- Joins the front of a cross trainer's pedal arm to the swinging arm that carries it.
- Pedal arm: steel box tube, 40 mm wide and 25 mm high, to which this part is fixed for good. Datum: the tube's underside.
- Pivot: crosswise axis 47.5 mm above the datum. An M10 bolt passes through it.
- Between the supports of that bolt sits a sleeve, 58 mm long over its bush flanges and 25 mm across. It needs 0.5 mm of play at each end. A spacer tube round the bolt, 59 mm long and 16 mm across, runs through the sleeve and takes the bolt's clamping force.
- Load: the swinging arm pulls up with as much as 750 N, once each stride.
- Two a machine, so 60,000 a year. Indoors, with sweat.

The sleeve is wider than the pedal arm, so the pivot needs a cheek on each side with the tube between them. One U-shaped stamping does this. Its web lies under the tube, so the upward pull presses it against the tube, and its legs rise past both sides to the bolt. The gap is 59 mm: 58 plus the play.

The weak place is the web where it overhangs the tube. Each leg pulls with 375 N about 11 mm outside the tube's edge, or 4.1 N m. In a strip 36 mm wide and 3 mm thick that is 76 MPa. The pull comes back with each stride, so fatigue at the weld to the tube sets the limit, not the 235 of S235. The toe of such a weld bears swings of about 80 MPa two million times, or some 550 hours at 60 strides a minute. The web passes, but only just. It helps that the weld lies on the web's upper face, which the pull compresses.

At 60,000 a year a progressive die pierces, notches, bends and parts it. The 10.3 mm holes sit high on the legs, far from the bends. The legs end 16 mm above the holes' centres, with 12 mm corner radii. The fork is tumbled, welded and powder coated.

The part in CadQuery (millimetres):

```python
"""Fork."""

import cadquery as cq

PLAY = 0.5  # beside each flange of a pivot
PLATE = 3
FLANGE_T = 2
LOW_SLEEVE = 54
ARM_H = 25
FORK_W = 36
FORK_RISE = 35

FORK_GAP = LOW_SLEEVE + 2 * (FLANGE_T + PLAY)

FORK = (PLATE, FORK_W, FORK_GAP, 3, ARM_H / 2 + FORK_RISE + 16, 12, (ARM_H / 2 + FORK_RISE, 10.3))


def channel(thickness, width, gap, radius, leg, corner, hole):
    """The web's inner face lies on z = 0, and the legs rise on both sides of X."""
    inside = (
        cq.Workplane("XY")
        .box(width, gap, leg, centered=(True, True, False))
        .edges("|X and <Z")
        .fillet(radius)
    )
    bore = (
        cq.Workplane("XZ", origin=(0, 0, hole[0]))
        .circle(hole[1] / 2)
        .extrude(gap, both=True)
    )
    return (
        cq.Workplane("XY", origin=(0, 0, -thickness))
        .box(width, gap + 2 * thickness, leg + thickness, centered=(True, True, False))
        .edges("|X and <Z")
        .fillet(radius + thickness)
        .cut(inside)
        .faces(">Z")
        .edges("|Y")
        .fillet(corner)
        .cut(bore)
    )


result = channel(*FORK)
```
